- Carries a porous alumina disc, 296 x 5 mm, flush in the wafer face of a vacuum table, and feeds it 60 kPa of suction. A 300 mm wafer overlaps onto this part, so no metal.
- Outline: 410 mm circle, flats 328 apart; up to 15 mm thick.
- Positions seen from the back, anticlockwise from the long axis. The back lies on an aluminium plate with a 32 H7 centring bore, free for 2 mm. Its 6 mm ports are 31 out at ±90°, each ringed by a seal from 9.3 mm across.
- Eight threaded inserts, 8 x 7.5 mm, 118° conical foot ending 3.5 across, sit 165.5 out at ±22.5° and ±52.5° about both ends. They stay below the back.
- M4 tips can enter the back by 7.1 mm, 165.5 out at 45° and 120°; it should fit either way round.
- A roller presses with 200 N. Wafer flat within 0.03 mm, 15 to 35 °C.
- 100 a year.

The wafer touches the rim, and the disc must not work loose as the temperature changes, so I use dense 99.5% alumina: gas-tight and with the disc's own expansion. It is pressed, machined green, fired and ground, because pocket and grooves cut easily before firing.

The pocket is 296.2 x 5.1 mm, leaving 0.1 for bonding glass. Five rings, 4 wide and 2 deep at a pitch of 27, and four spokes spread the suction. The first ring meets 7 mm passages over the ports, inside the seals. At 12.5 mm thick, 5.4 remains under the grooves.

That is too thin for the inserts, but their circle lies outside the pocket. Their seats are 8.2 mm with a matching cone, which stops each insert 0.3 below the back. A well below it takes spare glue and leaves 3.5 mm to the wafer face.

A 31.96 mm pilot, 2 high, centres the part. Four reliefs, 8 deep, clear the M4 tips either way round.

The model, in CadQuery:

```python
"""Chuck body. z = 0 is the wafer face."""

import math
import cadquery as cq

TABLE_D = 410
FLATS = 328
EDGE = 0.3  # broken edge of the pilot
PLATE_T = 8
BORE_D = 32  # centring bore of the aluminium plate, which takes the pilot
PORT_R = 31
SLOT_ANGLE = 45
INDEX_ANGLE = 120
SCREW_CIRCLE = 331
SCREW_ANGLES = (22.5, 52.5)  # either side of the long axis, at both ends
BODY_T = 12.5
BODY_CORNER, BODY_EDGE = 5, 0.7
PILOT_D, PILOT_H = BORE_D - 0.04, 2  # centres the ceramic in the bore that centres the table
ROOT = 0.2  # inside corners of pilot and pocket
RELIEF_D, RELIEF_DEPTH = 9, 8  # for the M4 tips, deeper than they can enter
WAFER_D = 300  # SEMI M1 wafer
DISC_D = WAFER_D - 4
DISC_T = 5
BOND = 0.1  # glass round and under the disc, epoxy round the inserts
RINGS, RING_PITCH, SPOKES = 5, 27, 4  # vacuum grooves under the disc
GROOVE_W, GROOVE_DEPTH, GROOVE_ROOT = 4, 2, 0.8
PASSAGE_D = 7  # from each port to the first ring
INSERT_D = 8
INSERT_L = 7.5
INSERT_SUNK = 0.3  # under the ceramic's back, so that the plate bears on ceramic alone
SEAT_ANGLE = 118  # each insert's foot stands in a cone, which centres it and sets its depth
WELL_D, WELL_DEPTH = 3.5, 9  # a flat-bottomed well in place of the cone's apex takes the spare epoxy
POCKET_D, POCKET_DEPTH = DISC_D + 2 * BOND, DISC_T + BOND
SEAT_SLOPE = 1 / math.tan(math.radians(SEAT_ANGLE / 2))
SEAT_D, FOOT_DEPTH = INSERT_D + 2 * BOND, INSERT_L + INSERT_SUNK
SEAT_DEPTH = FOOT_DEPTH - SEAT_SLOPE * (SEAT_D - WELL_D) / 2
RING_RADII = [PORT_R + i * RING_PITCH for i in range(RINGS)]
TOP = BODY_T + PLATE_T


def polar(radius, angle):
    return radius * math.cos(math.radians(angle)), radius * math.sin(math.radians(angle))


SCREWS = [polar(SCREW_CIRCLE / 2, a) for a in sorted(
    end + side * angle for end in (0, 180) for side in (-1, 1) for angle in SCREW_ANGLES)]
POSTS = [polar(SCREW_CIRCLE / 2, a) for a in (SLOT_ANGLE, INDEX_ANGLE)]
RELIEFS = POSTS + [(-x, -y) for x, y in POSTS]  # the ceramic fits either way round
PORTS = [(0, PORT_R), (0, -PORT_R)]


def outline():
    r, y = TABLE_D / 2, FLATS / 2
    x = math.sqrt(r**2 - y**2)
    return (
        cq.Workplane("XY")
        .moveTo(-x, -y)
        .lineTo(x, -y)
        .threePointArc((r, 0), (x, y))
        .lineTo(-x, y)
        .threePointArc((-r, 0), (-x, -y))
        .close()
    )


def circles(piece, diameter):
    """The circles of this diameter among a piece's edges, lowest first."""
    rounds = piece.edges("%CIRCLE").filter(lambda e: abs(2 * e.radius() - diameter) < 0.01).vals()
    return sorted(rounds, key=lambda e: e.Center().z)


def airways():
    """Rings and spokes under the disc, and a passage from the first ring to each port."""
    height = POCKET_DEPTH + GROOVE_DEPTH

    def grooves(radii):
        return (
            cq.Sketch()
            .push([(r, height / 2) for r in radii])
            .rect(GROOVE_W, height)
            .reset()
            .vertices()
            .fillet(GROOVE_ROOT)
        )

    ways = cq.Workplane("XZ").placeSketch(grooves(RING_RADII)).revolve(360, (0, 0, 0), (0, 1, 0))
    spoke = cq.Workplane("XZ").placeSketch(grooves([0])).extrude(RING_RADII[-1])
    for i in range(SPOKES):
        ways = ways.union(spoke.rotate((0, 0, 0), (0, 0, 1), i * 360 / SPOKES))
    return ways.union(cq.Workplane("XY").pushPoints(PORTS).circle(PASSAGE_D / 2).extrude(TOP))


back = cq.Workplane("XY", origin=(0, 0, BODY_T))
body = (
    outline()
    .extrude(BODY_T)
    .edges("|Z")
    .fillet(BODY_CORNER)
    .faces("|Z")
    .edges()
    .chamfer(BODY_EDGE)
    .cut(cq.Workplane("XY").circle(POCKET_D / 2).extrude(POCKET_DEPTH))
    .union(back.circle(PILOT_D / 2).extrude(PILOT_H))
)
body = body.newObject([circles(body, PILOT_D)[-1]]).chamfer(EDGE)
body = body.newObject([circles(body, PILOT_D)[0], circles(body, POCKET_D)[-1]]).fillet(ROOT)
body = (
    body.cut(airways())
    .copyWorkplane(back)
    .pushPoints(SCREWS)
    .hole(SEAT_D, SEAT_DEPTH)
    .copyWorkplane(back.workplane(offset=-SEAT_DEPTH))
    .pushPoints(SCREWS)
    .cskHole(WELL_D, SEAT_D, SEAT_ANGLE, WELL_DEPTH - SEAT_DEPTH)
    .copyWorkplane(back)
    .pushPoints(RELIEFS)
    .hole(RELIEF_D, RELIEF_DEPTH)
)

result = body
```
